- Breaker mechanism: the pawl passes the handle link's push to the contact carrier until a trip lever frees it.
- Datum: axis of a 3.0 mm peg, 3.9 mm long, on the carrier's face; breaker off, angles from horizontal.
- Link: 1.5 mm wire end, 4.5 mm out, 30° down. It pushes with about 25 N, 3.25 mm off the carrier; with the breaker on, its line passes 2.6 mm from the datum.
- Trip lever: greased PBT rim, radius 6 mm, 1.6 mm thick, 0.1 mm off the carrier. The pawl bears on it 9.1 mm out, 52° down; the reaction's lever is 8.7 mm.
- Once freed, the pawl swings clockwise, to 55° from its place with the breaker off. A 1.8 mm stop peg stands 3.7 mm out, 23° up.
- Swinging back, it must push the rim aside and latch despite play in every joint.
- A cover rib lies 4.15 mm from the carrier's face.
- 60,000 a year.

The pawl has to hold against the link, let go cleanly and find its catch again. The rim takes only 25 × 2.6 / 8.7 = 7.5 N, so little effort trips it.

That 7.5 N has a lever of about 4.2 mm about the link's eye, giving 31.5 Nmm. The eye is 3.8 mm across, less its hole, and 1.6 mm thick, so it sees about 9 MPa. Glass-filled PA6 carries that easily, and running on PBT it avoids rubbing like on like. Moulding forms arm, hub and stop finger in one shot.

The tip stands 13° from the eye, not the 22° at which it bears. Those 9° lift it 1.4 mm clear of the rim when off, which takes up the play before latching. Its end slopes back 1.8 mm over 3 mm, so the returning pawl wedges the rim aside.

The hub is 3.9 mm long because the link pushes in front of the arm and would tilt a hub only 1.6 mm long. A finger meets the stop peg after about 58°, just past the swing needed.

The model, in CadQuery:

```python
"""Pawl. The link pushes its middle and its tip bears on the catch, with 0.3 of the force; the ramped end latches it again.
Drawn with the breaker off. Origin on the peg's axis, z up; the carrier's face is at y = -2.4 and the peg points toward -y"""

from math import acos, atan2, cos, degrees, hypot, radians, sin
import cadquery as cq

DRAFT = 0.5
TOGGLE = 10
TOGGLE_OFF = 80
PAWL_ARM = 4.5
PAWL_LEAN = 150
PAWL_LONG = 9.1
PAWL_SLACK = 9
CATCH_R = 6
PAWL_STOP = 3.7
LINK_WIRE = 1.5
TRIP_Y = -3.3


def polar(radius, angle, about=(0, 0)):
    return about[0] + radius * cos(radians(angle)), about[1] + radius * sin(radians(angle))


def heading(start, end):
    return degrees(atan2(end[1] - start[1], end[0] - start[0]))


def turned(point, angle):
    return polar(point[1], angle + 90, polar(point[0], angle))


PAWL_PEG = polar(PAWL_ARM, PAWL_LEAN, polar(TOGGLE, TOGGLE_OFF))
CATCH_AT = heading((0, 0), PAWL_PEG) - degrees(acos((hypot(*PAWL_PEG) ** 2 + CATCH_R ** 2 - PAWL_LONG ** 2) / (2 * hypot(*PAWL_PEG) * CATCH_R)))

front, back, eye = TRIP_Y - 0.8, TRIP_Y + 0.8, polar(-PAWL_ARM, PAWL_LEAN)
tip = heading(PAWL_PEG, polar(CATCH_R, CATCH_AT)) + PAWL_SLACK


def sketch():
    """A workplane on the pawl's back; it extrudes toward -y."""
    return cq.Workplane("XZ", origin=(0, back, 0))


corners = [turned(p, tip) for p in ((0, -1.6), (PAWL_LONG, 0), (PAWL_LONG - 1.8, 3), (0, 2.2))]
ramp_x, ramp_z = corners[2]
arm = (
    sketch().polyline(corners).close().extrude(back - front)
    .edges("|Y").edges(cq.selectors.NearestToPointSelector((ramp_x, TRIP_Y, ramp_z)))
    .fillet(0.4)
)
link_eye = sketch().moveTo(*eye).circle(3.8 / 2).extrude(back - front)
stop = (
    sketch().center(*polar(PAWL_STOP / 2, 110))
    .slot2D(PAWL_STOP + 1.8, 1.8, 110)
    .extrude(back - front)
)
hub = sketch().circle(5.2 / 2).extrude(back + 6.4, taper=DRAFT)
holes = (
    sketch().circle(3.2 / 2)
    .moveTo(*eye).circle((LINK_WIRE + 0.2) / 2)
    .extrude(back + 6.4)
)

pawl = arm.union(link_eye).union(stop).union(hub).cut(holes)

result = pawl
```
